Each drive wheel of an indoor robot needs a cover over its fixing screws, one that a mechanic can take off and refit many times. The wheel's outer face is flat, with a 24 mm bore at its centre. Six screw heads lie 1 mm below that face, within 53 mm diameter, and three M4 threads sit on a 51 mm circle between them. A thin trim ring with a 92.6 mm opening surrounds the place. Nothing may stand more than 7 mm out from the wheel's face, because the body's side ends just beyond. It carries no load except knocks and cleaning. 600 a year.

Six hundred plain discs don't pay for a mould, so I turn them from black acetal bar. It needs no paint, and scuffs don't show a different colour underneath.

A 23.8 mm spigot, 3 mm long, drops into the wheel's bore and centres the cap, so the gap to the trim ring stays even at 0.3 mm. The rim is 92 mm across and only 2.5 mm thick. The middle rises to 5.5 mm over a 64 mm boss, because the three M4 button heads need depth: each sits in a 2.5 mm counterbore with 3 mm of acetal beneath it, and its 2.2 mm head stays below the surface. The back is otherwise flat, since the wheel screws are already sunk. The rim's edge is rounded to 1.5 mm.

CAD program (CadQuery, mm):

```python
"""Wheel cap."""

import math
import cadquery as cq

CLEAR = {3: 3.4, 4: 4.5, 5: 5.5, 6: 6.6, 8: 9}  # clearance holes, ISO 273 medium
CAP_D, CAP_T, CAP_BOSS_D, CAP_H, CAP_CIRCLE, CAP_SPIGOT = 92, 2.5, 64, 5.5, 51, 3
CAP_COUNTERBORE = (8, 2.5)
CAP_RADII = (1.5, 0.4, 2)
CAP_SPIGOT_D = 23.8


def sin(angle):
    return math.sin(math.radians(angle))


def cos(angle):
    return math.cos(math.radians(angle))


def circle_of(diameter, count, start=0, at=(0, 0)):
    return [(at[0] + diameter / 2 * cos(start + 360 * k / count), at[1] + diameter / 2 * sin(start + 360 * k / count)) for k in range(count)]


CAP_SCREWS = circle_of(CAP_CIRCLE, 3, 90)


def at_root(e):
    """The circle where the boss meets the flange."""
    return abs(e.Center().z - CAP_T) < 0.01 and abs(e.radius() - CAP_BOSS_D / 2) < 0.01


rim, root, edge = CAP_RADII
cap = (
    cq.Workplane("XY")
    .circle(CAP_D / 2).extrude(CAP_T)
    .faces(">Z").edges().fillet(rim)
    .faces(">Z").workplane().circle(CAP_BOSS_D / 2).extrude(CAP_H - CAP_T)
    .edges("%CIRCLE").filter(at_root).fillet(root)
    .faces(">Z").edges().fillet(edge)
    .faces("<Z").workplane().circle(CAP_SPIGOT_D / 2).extrude(CAP_SPIGOT)
    .faces(">Z").workplane().pushPoints(CAP_SCREWS)
    .cboreHole(CLEAR[4], CAP_COUNTERBORE[0], CAP_COUNTERBORE[1])
)

result = cap
```
